A radio stop receiver has to stand above the metal lid of a rover's electronics box, with its centre 245 mm over the lid. The receiver weighs 110 g, is 52 mm wide, 70 high and 28 deep, has two M4 threads 20 mm apart, level with its centre, in its flat back, and its cable leaves downwards; the lid is 2 mm sheet with two 4.5 mm holes 24 mm apart, on a line 30 mm behind the plane of the receiver's back. Driving over rocks may shake it with 5 g, and two are needed a year.

A light box on a flat lid needs only an upright and a foot, so one bend in a strip does it. I use 3 mm 5052-H32, laser-cut and folded, because this alloy takes the 4 mm inside radius without cracking.

The strip is 44 mm wide, a little less than the receiver. The upright ends at 270 mm, 25 above the screws and hidden behind the case. The foot runs 45 mm back, and its two holes at 30 mm leave the screw heads clear of the bend.

At 5 g the receiver pulls with 5.4 N. Over 245 mm that is 1.3 Nm, the strip's own weight adds 0.6, and its section sees about 30 MPa. It will sway a little, which a radio receiver doesn't mind. The cable drops freely in front of the upright.

The model, in CadQuery:

```python
"""Receiver stalk."""

import cadquery as cq

CLEAR = {2.5: 2.9, 3: 3.4, 4: 4.5, 5: 5.5, 6: 6.6, 8: 9, 10: 11}  # ISO 273 medium
RADIO_H = 280
STALK_T = 3
FITTING_PITCH = 20
BEND_R = 4  # inside radius
BEND_END = STALK_T + BEND_R


def pm(half, middle=0):
    return (middle - half, middle + half)


RADIO_FOOT_SCREWS = [(x, 30) for x in pm(12)]
RADIO_SCREWS = [(x, RADIO_H - 35) for x in pm(FITTING_PITCH / 2)]

part = (
    cq.Workplane("YZ")
    .moveTo(45, 0)
    .lineTo(45, STALK_T)
    .lineTo(BEND_END, STALK_T)
    .tangentArcPoint((STALK_T, BEND_END), relative=False)
    .lineTo(STALK_T, RADIO_H - 10)
    .lineTo(0, RADIO_H - 10)
    .lineTo(0, BEND_END)
    .tangentArcPoint((BEND_END, 0), relative=False)
    .close()
    .extrude(22, both=True)
)

foot_holes = cq.Workplane("XY").pushPoints(RADIO_FOOT_SCREWS).circle(CLEAR[4] / 2).extrude(STALK_T)
radio_holes = cq.Workplane("XZ").pushPoints(RADIO_SCREWS).circle(CLEAR[4] / 2).extrude(-STALK_T)

result = part.cut(foot_holes).cut(radio_holes)
```
